This plate ties the front of a pallet stacker's chassis together and carries its drive suspension and castors. x runs aft from the chassis front, y from the centreline (mm).

- Side plates: inner faces at y ±352; they stand on it ahead of x 200. Bulkhead at x 397.
- Bumper, 6 thick, round its front: nose x −75, sides y ±410. Its posts, 76 x 10, stand behind it at y ±260, turned 12°.
- Drive unit on (150, 0), 250 in diameter, fitted from below.
- Two M16 studs at (150, ±300), each pulling up 3 kN.
- Castors at (275, ±232), 35 trail, 6 kN each; top plate 135 x 110, four M10 on 105 x 80.
- Scanner brackets below: M5 at (83, ±288), (100, ±305), heads flush on top; leads at (84, ±328).
- Bumper caps: M8 at (95, ±384), (140, ±384). Cover pins, 6 mm, at (44, ±300). Hose, 13 mm, at (365, 10).
- 150 a year.

Castor load sets the thickness. With the castor swung inward, 6 kN acts 155 mm from the side plate. Over the castor plate's 135 mm alone, 20 mm of steel sees 6000 × 155 / (135 × 20² / 6) = 103 MPa, which suits S355. The same 20 mm has room for 1.25 diameters of M16 thread and two of M10, so nothing needs a nut underneath.

I laser cut the outline and openings, then drill, tap and countersink in a jig. The drive opening is 340 x 300 mm with 60 mm corners; the 250 mm unit passes with at least 25 mm to spare all round.

The front edge follows the bumper 1 mm inside its sheet. Two notches take the bumper's posts, so they locate themselves for welding. Behind x = 200 the plate narrows to fit between the side plates.

The part in CadQuery (millimetres):

```python
"""Drive plate. Carries the drive's guide pillars, the castors and the front scanners"""

import math
import cadquery as cq

BODY_HALF = 360
SIDE_T = 8
BAY_HALF = BODY_HALF - SIDE_T
SLOT_END = 200
FRONT_WALL_X = 397
DRIVE_PLATE_T = 20
NOSE_X, NOSE_R, SKIRT_HALF, SKIRT_T, SKIRT_CORNER_R = -75, 1000, 410, 6, 66
NOSE_ANGLE = 12
SEAM_Y = 260
SKIRT_TAIL = [(165, SKIRT_HALF), (246, 367)]
SKIRT_POST = (10, 76)
CAP_SCREWS = [(95, 384), (140, 384)]
COVER_FIX = (44, 300)
STEER_X = 150
PILLAR_Y = 300
CASTOR = (275, 232)
CASTOR_SCREWS = [(x, y) for x in (-52.5, 52.5) for y in (-40, 40)]
SCANNER = (44, 344)
SCANNER_BRACKET_SCREWS = [(67, -12), (67, 12)]
SENSOR_WAY_D = 22
HOSE_WAY_D = 36
HOSE_WAY = (365, 10, 129)
CLEAR = {3: 3.4, 4: 4.5, 5: 5.5, 6: 6.6, 8: 9, 10: 11, 12: 13.5, 16: 17.5}
SIDES = (-1, 1)


def polar(r, angle, centre=(0, 0)):
    return centre[0] + r * math.cos(math.radians(angle)), centre[1] + r * math.sin(math.radians(angle))


def both(points):
    return [(x, side * y) for side in SIDES for x, y in points]


def shifted(points, dx, dy=0):
    return [(x + dx, y + dy) for x, y in points]


NOSE_APEX = NOSE_X - NOSE_R * (1 / math.cos(math.radians(NOSE_ANGLE)) - 1)
NOSE_SLOPE = math.tan(math.radians(NOSE_ANGLE))


def skirt_point(along, depth=0, side=1):
    """A point of the bumper's plan: along its face from the seam, and depth behind that face."""
    x, y = polar(depth, -NOSE_ANGLE, polar(along, 90 - NOSE_ANGLE, (NOSE_APEX + SEAM_Y * NOSE_SLOPE, SEAM_Y)))
    return x, side * y


def plate_outline(inset):
    """The plate's plan, its front set in from the bumper's face."""
    half, corner_r = SKIRT_HALF - inset, SKIRT_CORNER_R - inset
    apex = NOSE_APEX + inset / math.cos(math.radians(NOSE_ANGLE))
    corner_x = apex + half * NOSE_SLOPE + corner_r * math.tan(math.radians((90 - NOSE_ANGLE) / 2))
    corner = (corner_x, half - corner_r)
    nose_end = polar(NOSE_R - inset, 180 - NOSE_ANGLE, (NOSE_X + NOSE_R, 0))
    start, crest, end = [polar(corner_r, a, corner) for a in (180 - NOSE_ANGLE, 135 - NOSE_ANGLE / 2, 90)]
    tail = [
        (SKIRT_TAIL[0][0] - inset, half),
        (SLOT_END, BODY_HALF + 20),
        (SLOT_END, BAY_HALF),
        (FRONT_WALL_X, BAY_HALF),
    ]

    def far(p):
        return p[0], -p[1]

    return (
        cq.Workplane("XY")
        .moveTo(*far(nose_end))
        .threePointArc((NOSE_X + inset, 0), nose_end)
        .lineTo(*start)
        .threePointArc(crest, end)
        .polyline(tail + [far(p) for p in reversed(tail)], includeCurrent=True)
        .lineTo(*far(end))
        .threePointArc(far(crest), far(start))
        .close()
    )


SCANNER_BRACKET_HOLES = both([polar(y, 45, polar(x, -45, SCANNER)) for x, y in SCANNER_BRACKET_SCREWS])
CASTOR_HOLES = both(shifted(CASTOR_SCREWS, *CASTOR))
SCANNER_WAYS = both([(SCANNER[0] + 40, SCANNER[1] - 16)])
DRIVE_OPENING, PILLARS = (340, 300), both([(0, PILLAR_Y)])

plate = plate_outline(SKIRT_T + 1).extrude(DRIVE_PLATE_T)

# notches for the skirt posts
post_depth, post_half = SKIRT_T + SKIRT_POST[0], SKIRT_POST[1] / 2 + 0.5
notch = [(0, post_half), (post_depth, post_half), (post_depth, -post_half), (0, -post_half)]
for side in SIDES:
    points = [skirt_point(along, depth, side) for depth, along in notch]
    plate = plate.cut(cq.Workplane("XY").polyline(points).close().extrude(DRIVE_PLATE_T))

opening = (
    cq.Workplane("XY", origin=(STEER_X, 0, 0))
    .rect(*DRIVE_OPENING)
    .extrude(DRIVE_PLATE_T)
    .edges("|Z")
    .fillet(60)
)

# the scanner bracket screws have seats for ISO 10642 heads
result = (
    plate.cut(opening)
    .faces(">Z")
    .workplane(origin=(0, 0, DRIVE_PLATE_T))
    .pushPoints([HOSE_WAY[:2]])
    .hole(HOSE_WAY_D)
    .pushPoints(SCANNER_WAYS)
    .hole(SENSOR_WAY_D)
    .pushPoints(shifted(PILLARS, STEER_X))
    .hole(16)
    .pushPoints(CASTOR_HOLES)
    .hole(10)
    .pushPoints(both(CAP_SCREWS))
    .hole(8)
    .pushPoints(both([COVER_FIX]))
    .hole(6)
    .pushPoints(SCANNER_BRACKET_HOLES)
    .cskHole(CLEAR[5], 2.24 * 5, 90)
)
```
